Two castors of a serving robot share one pivot, bolted under the middle of a 4 mm steel base plate. This part keeps the plate from bowing upward between two lengthwise ribs.

Requirements, from the pivot's centre on the plate's top:
- The ribs' inner faces stand 105 mm to either side. They are 4 mm thick and about 21 mm high at this place. The part joins both and the plate.
- Plate slots 16.4 x 4.4 mm, centred 60 mm to either side.
- Four nuts, 11 mm across, stand on the plate 13 mm sideways and 24 mm fore and aft of the centre.
- The pivot pushes up with 340 N in service and 600 N at worst.
- Nothing may stand out under the plate, where the castors' arm moves.
- Dry, indoors; 60 a year.

Taken as a beam on two supports, the part sees 600 x 210 / 4 = 31,500 N mm. A strip of 4 mm steel on edge, 20 mm high, has a section modulus of 267 mm³, so it reaches 118 MPa even if the plate does nothing. Mild steel stands that, and 20 mm stays below the ribs' tops, which leaves room for a weld at each end.

It is laser-cut, 210 mm long to fill the space between the ribs. Two tabs, 16 mm wide, drop into the plate's slots and hold it upright and in place for welding. They are 3.5 mm deep, so they end half a millimetre inside the 4 mm plate and can't touch the arm below. On edge over the pivot's centre, the strip passes between the two rows of nuts.

The part in FreeCAD (millimetres):

```python
"""Cross rib. Stands over the castors' pivot, between the deck ribs.

Drawn lying flat: x runs sideways from the pivot's centre, y up from the plate's top, z fore and aft.
"""

import FreeCAD as App
import Part
from FreeCAD import Vector

STEEL_T = 4
TAB_HIGH = 3.5
POST = 20
POST_X = 95
RIB_X = POST_X + (POST + STEEL_T) / 2
RIB_TAB = 16
CROSS_RIB_TABS_X = (60, -60)
RIB_END = 20

width = 2 * RIB_X - STEEL_T
rib = Part.makeBox(width, RIB_END, STEEL_T, Vector(-width / 2, 0, -STEEL_T / 2))
tabs = [
    Part.makeBox(RIB_TAB, 2 * TAB_HIGH, STEEL_T, Vector(x - RIB_TAB / 2, -TAB_HIGH, -STEEL_T / 2))
    for x in CROSS_RIB_TABS_X
]
rib = rib.multiFuse(tabs).removeSplitter()

result = rib
Part.show(result)
```
